This plate joins a small gripper's motor to a robot arm's bracket; 150 are needed a year. Measured from the bracket's seat and the motor axis, the bracket has a 10 mm pilot 3 mm high, a 3 mm dowel 5 mm high at 16 mm along x, and two ears across y, 42 mm apart, each with two M3 screws 16 mm apart, 6 mm up and reaching up to 8 mm in. The motor's back is 42 mm square with its corners on a 53.5 mm circle, and has a 9 mm centre hole, free for 2 mm, and four screw holes on a 31 mm square with counterbores 5.8 mm wide and 3 mm deep, which lead to M3 threads free from 17 to 24 mm inside; the plate carries the 0.39 kg gripper and 0.3 kg of load 125 mm out, beside a motor that can reach 71 °C.

The motor can reach 71 °C, so I print the plate in ABS. It lies on its back with the spigot up, and follows the motor's outline, but is 0.3 mm narrower across y.

- **Motor screws:** a notch 4 mm deep in each corner sinks an M3 head below the seat and leaves 5 mm of plate. An M3 × 28 from there ends 23 mm inside the motor, 6 mm into the thread. The holes are 4.5 mm, for steel sleeves that run on into the motor's counterbores, so the clamp bypasses the warm plastic.
- **Centring:** an 8.6 mm spigot, 1.25 mm high, enters the motor's centre hole and stays clear of what turns behind it.
- **Bracket:** the pilot and dowel bores are drilled to size after printing. The side screws run into nuts in slots that open toward the motor, which shuts the nuts in. The plate is 41.7 mm wide across y: at the motor's 42 mm it would have no play between the ears, and any oversize print would jam. The bores for the pilot, the dowel and the side screws are 3.5, 5.5 and 8.5 mm deep at full width, 0.5 mm more than these reach at most. With no such room, a slightly shallow bore would hold the plate off its seat or keep a screw from clamping.
- **Height:** 9 mm holds these side screws at their given 6 mm.

The part in build123d (millimetres):

```python
"""Rear plate. The arm mount. Its screws take the place of the motor's four tie screws."""

from math import cos, radians, sqrt, tan
from build123d import *

MOTOR_W = 42
MOTOR_CORNER_D = 53.5
BOLT_SQUARE = 31
SHAFT_HOLE_D = 9
M3_CLEAR = 3.4
M3_AF = 5.5
M3_NUT_H = 2.4
NUT_PLAY = 0.25
LEAD_IN = 0.5
LIMITER_D = 4.5
DRILL_POINT = 118
PLATE_W, PLATE_H = 41.7, 9  # the width, across y, has 0.3 of play between the ears of the arm's bracket
NOTCH_W, NOTCH_H, NOTCH_EDGE_R = 6.5, 4, 0.5  # a notch in each corner takes a screw's head
MOUNT_PITCH, MOUNT_Z = 16, 6
MOUNT_DEPTH, MOUNT_NUT_IN = 8.5, 4  # the longest side screws reach 8 in
PLATE_GRIP = PLATE_H - NOTCH_H
REGISTER_D, REGISTER_L, DOWEL_D, DOWEL_L, DOWEL_AT = 10, 3.5, 3, 5.5, (16, 0)  # for the pilot and the dowel of the arm's bracket, 0.5 deeper than they reach
SPIGOT_H = 1.25
PILOT_PLAY = 0.4
LOW = (Align.CENTER, Align.CENTER, Align.MIN)


def bolt_square():
    return GridLocations(BOLT_SQUARE, BOLT_SQUARE, 2, 2)


def point_length(d):
    return d / 2 / tan(radians(DRILL_POINT / 2))


def blind_cutter(d, depth):
    """A drilled hole from z = 0 upward, with a lead-in at its mouth."""
    with BuildPart() as cutter:
        with BuildSketch(Plane.XZ):
            Polygon((0, 0), (d / 2 + LEAD_IN, 0), (d / 2, LEAD_IN), (d / 2, depth), (0, depth + point_length(d)), align=None)
        revolve(axis=Axis.Z)
    return cutter.part


def mount_nut_places():
    return [Rot(0, 0, turn) * Pos(x, MOUNT_NUT_IN - PLATE_W / 2, MOUNT_Z) * Rot(-90, 0, 0) for turn in (0, 180) for x in (-MOUNT_PITCH / 2, MOUNT_PITCH / 2)]


def plate_outline():
    """The motor's outline, narrowed to go between the bracket's ears."""
    with BuildSketch() as outline:
        Rectangle(MOTOR_W, PLATE_W)
        Circle(MOTOR_CORNER_D / 2, mode=Mode.INTERSECT)
    return outline.sketch


register, dowel = blind_cutter(REGISTER_D, REGISTER_L), blind_cutter(DOWEL_D, DOWEL_L)
with BuildPart() as plate:
    with BuildSketch() as back:
        add(plate_outline())
        with PolarLocations(BOLT_SQUARE / sqrt(2), 4, start_angle=45):
            Circle(NOTCH_W / 2, mode=Mode.SUBTRACT)
            Rectangle(NOTCH_W, NOTCH_W, align=(Align.MIN, Align.CENTER), mode=Mode.SUBTRACT)
        fillet(back.vertices().sort_by_distance((0, 0, 0))[-8:], NOTCH_EDGE_R)
    extrude(amount=NOTCH_H)
    extrude(Plane.XY.offset(NOTCH_H) * plate_outline(), amount=PLATE_GRIP, dir=(0, 0, 1))
    # A spigot centres the plate in the motor's rear cap
    with Locations((0, 0, PLATE_H)):
        Cylinder((SHAFT_HOLE_D - PILOT_PLAY) / 2, SPIGOT_H, align=LOW)
    chamfer(plate.edges().group_by(Axis.Z)[-1], LEAD_IN)
    with bolt_square():
        Hole(LIMITER_D / 2)
    # The arm's bracket locates it by a pilot and a dowel in its back
    add(register, mode=Mode.SUBTRACT)
    with Locations(DOWEL_AT):
        add(dowel, mode=Mode.SUBTRACT)
    # It takes two M3 screws on each of two sides, into nuts that the motor shuts in
    for place in mount_nut_places():
        with BuildSketch(Plane(place).offset(-MOUNT_NUT_IN)):
            Circle(M3_CLEAR / 2)
        extrude(amount=MOUNT_DEPTH, mode=Mode.SUBTRACT)
        with BuildSketch(Plane(place).offset(-NUT_PLAY / 2)):
            RegularPolygon((M3_AF + NUT_PLAY) / 2, 6, major_radius=False)
            Rectangle((M3_AF + NUT_PLAY) / cos(radians(30)), PLATE_H, align=(Align.CENTER, Align.MAX))
        extrude(amount=M3_NUT_H + NUT_PLAY, mode=Mode.SUBTRACT)

result = plate.part
```
